This housing holds the main brush of a floor robot and floats with it. Datum: floor under the robot's centre; x right, y forward, z up.

- Roller: 40 mm across, 152 long, axis y −10, z 20.
- Pivot: saddles 4.5 mm wide at y 32, z 18, x ±18 to ±21.7. Swing −1.5° to 7°.
- Upper stop: duct underside, z 51.2, at x −61. Lower stop: chassis floor, z 12.5, beyond x −87.5, at y −29.
- Gearbox on the plane x 84: 20 mm boss on the roller's axis, 2.2 mm screws at (y −21.7, z 43.7) and (16.2, 13.6); torque 0.18 N·m.
- Bearing carrier, 14 mm wide, enters the left end at x −84 from below.
- Bellows: fits a spout of 60 × 12 mm bore, z 28 to 40, ending at y −35.5.
- Guard closes the underside at z 8, with barbs at x ±52 and a key at x 68 to 72.

Suction 4,000 Pa; 60,000 a year.

The housing is an ABS arch, open below, so the roller drops out once the guard is off. Its inner radius of 21.5 mm leaves 1.5 mm round the roller. The roof is 2 mm thick.

Injection moulding makes it in one piece. The walls spread downward for draft, one slide forms the spout and another the gearbox face.

Two arms reach forward and carry 4.2 mm pins that point inward into the saddles. A rib stands 2.6 mm proud of the roof at x −61 and meets the duct at 7°. A lug at the left end meets the chassis floor at −1.5°.

The gearbox bolts to two lugs, 26 and 27 mm from the roller's axis. The peak torque puts only 0.18 / 0.053 = 3.4 N on each. The left wall has an open slot for the bearing carrier. Four thickened pads catch the guard's barbs, and one notch takes its key.

The model, in CadQuery:

```python
"""Brush housing."""

import math
import cadquery as cq

DRAFT = 0.6
SLOPE = math.tan(math.radians(DRAFT))
WALL = 2.5
THIN = 2
FAR = 200  # past the edge of every piece
SMALL_PILOT = 1.7
UNDER = 10  # floor clearance
FLOOR = UNDER + WALL
DECK = 70.5
CEILING = DECK - WALL
ROLLER_Y = -10
ROLLER_D = 40
ROLLER_Z = ROLLER_D / 2
HOOD_R, HOOD_X, HOOD_LOW = 23.5, 84, 8
FLOAT_AXIS = (32, 18)
FLOAT = (-1.5, 7)
FLOAT_ARM_X = (22, 25)
FLOAT_PIN_D = 4.2
REST_Y = (-29, -21)
REST_Z = FLOOR + (FLOAT_AXIS[0] - REST_Y[0]) * math.tan(math.radians(-FLOAT[0]))  # the lug that the housing hangs on in the air
MOUTH_X, MOUTH_Z, MOUTH_END = 30, (28, 40), -35.5
SNAP_X = 52
SNAP_Z = 17
GUARD_KEY_X, GUARD_KEY_TOP = (68, 72), 11.5  # it stops the guard if that is offered the wrong way round
GEAR_LINE = 45
GEARBOX_SCREWS = [(8.5, 25), (14, -23), (56.5, 0)]
BLOWER_AT = (-61, 42)
DUCT_Z = (51.2, 63.8)


def polar(r, angle, about=(0, 0)):
    return about[0] + r * math.cos(math.radians(angle)), about[1] + r * math.sin(math.radians(angle))


def side(x):
    """A workplane seen from the side, with y and z as its axes."""
    return cq.Workplane("YZ", origin=(x, 0, 0))


def block(x0, x1, y0, y1, z0, z1, draft=DRAFT):
    """A block true to size at z0 and narrowing toward z1."""
    base = cq.Workplane("XY", origin=((x0 + x1) / 2, (y0 + y1) / 2, z0)).rect(x1 - x0, y1 - y0)
    return base.extrude(z1 - z0, taper=draft) if draft else base.extrude(z1 - z0)


def belt(a, ra, b, rb, x0, x1):
    """Two circles and the tangents that join them, extruded from x0 to x1."""
    way = math.degrees(math.atan2(b[1] - a[1], b[0] - a[0]))
    turn = math.degrees(math.acos((ra - rb) / math.dist(a, b)))
    p, q, r, s = polar(ra, way + turn, a), polar(ra, way - turn, a), polar(rb, way - turn, b), polar(rb, way + turn, b)
    return (
        side(x0)
        .moveTo(*p)
        .threePointArc(polar(ra, way + 180, a), q)
        .lineTo(*r)
        .threePointArc(polar(rb, way, b), s)
        .close()
        .extrude(x1 - x0)
    )


ROLLER_AXIS = (ROLLER_Y, ROLLER_Z)
GEARBOX = cq.Plane(origin=(HOOD_X, *ROLLER_AXIS), xDir=(0, *polar(1, GEAR_LINE)), normal=(1, 0, 0))
GEARBOX_LUGS = [GEARBOX.toWorldCoords((*at, 0)).toTuple()[1:] for at in GEARBOX_SCREWS[:2]]
IDLE_CAP_W = 14
LUG_DEPTH = 7


def arch(r, x0, x1):
    """The roller's room: a half round on walls that spread for the draft."""
    foot = r + (ROLLER_Z - HOOD_LOW + 1) * SLOPE
    left, right = polar(r, 180 - DRAFT, ROLLER_AXIS), polar(r, DRAFT, ROLLER_AXIS)
    return (
        side(x0)
        .moveTo(*left)
        .threePointArc((ROLLER_Y, ROLLER_Z + r), right)
        .lineTo(ROLLER_Y + foot, HOOD_LOW)
        .lineTo(ROLLER_Y - foot, HOOD_LOW)
        .close()
        .extrude(x1 - x0)
    )


def mouth(start, end, grow=0):
    """The mouth, true to size at start and narrowing toward end along y."""
    outline = (
        cq.Sketch()
        .rect(2 * (MOUTH_X + grow), MOUTH_Z[1] - MOUTH_Z[0] + 2 * grow)
        .vertices()
        .fillet(2.5 + grow)
    )
    plane = cq.Plane(
        origin=(0, start, (MOUTH_Z[0] + MOUTH_Z[1]) / 2),
        xDir=(1, 0, 0),
        normal=(0, 1 if end > start else -1, 0),
    )
    return cq.Workplane(plane).placeSketch(outline).extrude(abs(end - start), taper=DRAFT)


rise = math.dist(ROLLER_AXIS, FLOAT_AXIS) * math.sin(math.atan2(ROLLER_Z - FLOAT_AXIS[1], FLOAT_AXIS[0] - ROLLER_Y) + math.radians(FLOAT[1]))
front, rear = ROLLER_Y + HOOD_R, ROLLER_Y - HOOD_R

housing = arch(HOOD_R, -HOOD_X - 1, HOOD_X).intersect(block(-HOOD_X, FAR, -FAR, FAR, HOOD_LOW, CEILING))
housing = housing.union(mouth(ROLLER_Y, MOUTH_END, THIN))

# the arms it floats on, the rib that stops it above and the lug that stops it below
arm_x = (FLOAT_ARM_X[0] - 1, FLOAT_ARM_X[1] + 1)
arm_side = belt(FLOAT_AXIS, 3.5, (front - 8, FLOAT_AXIS[1] + 6), 9.5, *arm_x).union(
    side(arm_x[0])
    .polyline([
        (front - 1, HOOD_LOW),
        (front + 1, HOOD_LOW),
        (front + 5.5, FLOAT_AXIS[1] - 2),
        (front - 1, FLOAT_AXIS[1] - 2),
    ])
    .close()
    .extrude(arm_x[1] - arm_x[0])
)
arm = (
    block(*FLOAT_ARM_X, ROLLER_Y, FAR, HOOD_LOW, CEILING)
    .intersect(arm_side)
    .union(side(FLOAT_ARM_X[0] - 4.5).moveTo(*FLOAT_AXIS).circle(FLOAT_PIN_D / 2).extrude(5.5))
)
housing = housing.union(arm).union(arm.mirror("YZ"))
rib = (
    side(BLOWER_AT[0] - 0.8)
    .moveTo(*ROLLER_AXIS)
    .circle(DUCT_Z[0] - FLOAT_AXIS[1] - rise)
    .extrude(1.6)
    .intersect(block(BLOWER_AT[0] - 2, BLOWER_AT[0] + 2, ROLLER_Y - 9, ROLLER_Y + 5, ROLLER_Z + 15, FAR, 0))
)
housing = housing.union(rib)
housing = housing.union(block(-HOOD_X - 8, 1 - HOOD_X, *REST_Y, REST_Z, REST_Z + WALL, 0))

# lugs for the gearbox, and catches for the guard
for y, z in GEARBOX_LUGS:
    housing = housing.union(
        block(HOOD_X - LUG_DEPTH, HOOD_X + 1, min(y - 2.6, front - 1), y + 2.6, max(z - 12, HOOD_LOW), z + 2.6)
    )
housing = housing.cut(block(HOOD_X, FAR, -FAR, FAR, 0, CEILING, 0))
for x in (SNAP_X, -SNAP_X):
    for y in (front - 0.3, rear + 0.3):
        housing = housing.union(block(x - 5, x + 5, y - 1.5, y + 1.5, HOOD_LOW, SNAP_Z))

room = arch(HOOD_R - THIN, -HOOD_X, HOOD_X).intersect(
    block(THIN - HOOD_X, HOOD_X - THIN + 0.2, -FAR, FAR, HOOD_LOW, CEILING)
)
housing = housing.cut(room)
housing = housing.cut(mouth(MOUTH_END, ROLLER_Y))
housing = housing.cut(
    block(GUARD_KEY_X[0] - 0.3, GUARD_KEY_X[1] + 0.3, front - 4, front + 1, HOOD_LOW, GUARD_KEY_TOP + 0.3)
)
idle_cap_r = IDLE_CAP_W / 2 + 0.15
housing = housing.cut(
    belt(ROLLER_AXIS, idle_cap_r, (ROLLER_Y, -10), idle_cap_r + 0.8, -HOOD_X - 1, -HOOD_X + 3)
)
housing = housing.cut(side(HOOD_X - 3).moveTo(*ROLLER_AXIS).circle(20.3 / 2).extrude(3))
housing = housing.cut(
    side(HOOD_X - LUG_DEPTH + 1.2).pushPoints(GEARBOX_LUGS).circle(SMALL_PILOT / 2).extrude(LUG_DEPTH - 1.2)
)

result = housing
```
